Fluff soon blocks the pleated paper filter in a robot vacuum's bin. Put a coarse stage in front of it that the owner can pull out by hand and put back without tools.

The paper filter sits in a lid shaped like an upturned box. The box's mouth is 110 by 46 mm inside, with 0.5 mm corners, and the filter's face lies 2 mm within it. From the middle of that face a pull tab, 1.4 by 20 mm, with its length along the box's short side, stands out 10 mm and must stay in reach. The lid hangs mouth down over the dust, and swings open with everything in it. All of the bin's air goes through here. One per robot, 60,000 a year.

It hangs upside down, so it must hold itself without a frame or glue. I cut it from open-cell foam at 111 by 47 mm, half a millimetre over the lid's mouth on every side. The squeeze keeps it in place and also closes the edges, so fluff can't slip round to the paper.

At 2 mm thick it fills the space in front of the filter and ends flush with the lid's rim, clear of the dust.

A slot of 2 by 21 mm lets the filter's tab through. It is 0.3 mm clear at each face of the tab and 0.5 at each end, so the sponge comes off over the tab without tearing. A steel-rule die cuts outline and slot in one stroke.

The model, in CadQuery:

```python
"""Filter sponge, as it hangs in the closed lid: the middle of the lid's mouth is at x = 0, y = -89, its rim at z = 0, and the filter's face above it at z = 2."""

import cadquery as cq

SHAFT_X = 57
SHAFT_Y = -114
LID_HINGE = (-64.4, 55)
LID_T = 1.6
LID_PLAY = 0.4
SPONGE_T = 2
FILTER_TAB = (1.4, 20, 10)


def box(w, h, r):
    """A plate of the sponge's thickness around the filter's middle, with rounded corners."""
    return (
        cq.Workplane("XY", origin=(0, FILTER_Y, 0))
        .box(w, h, SPONGE_T, centered=(True, True, False))
        .edges("|Z")
        .fillet(r)
    )


def lid_plan(inset=0):
    """Width, height and corner radius of the lid's outline, drawn in by the inset."""
    width = 2 * (SHAFT_X - LID_PLAY - inset)
    height = LID_HINGE[0] - SHAFT_Y - LID_PLAY - 2 * inset
    return width, height, max(2.5 - LID_PLAY - inset, 0.5)


FILTER_Y = (SHAFT_Y + LID_PLAY + LID_HINGE[0]) / 2

sponge = box(*lid_plan(LID_T - 0.5)).cut(box(FILTER_TAB[0] + 0.6, FILTER_TAB[1] + 1, 0.5))  # tight in the lid

result = sponge
```
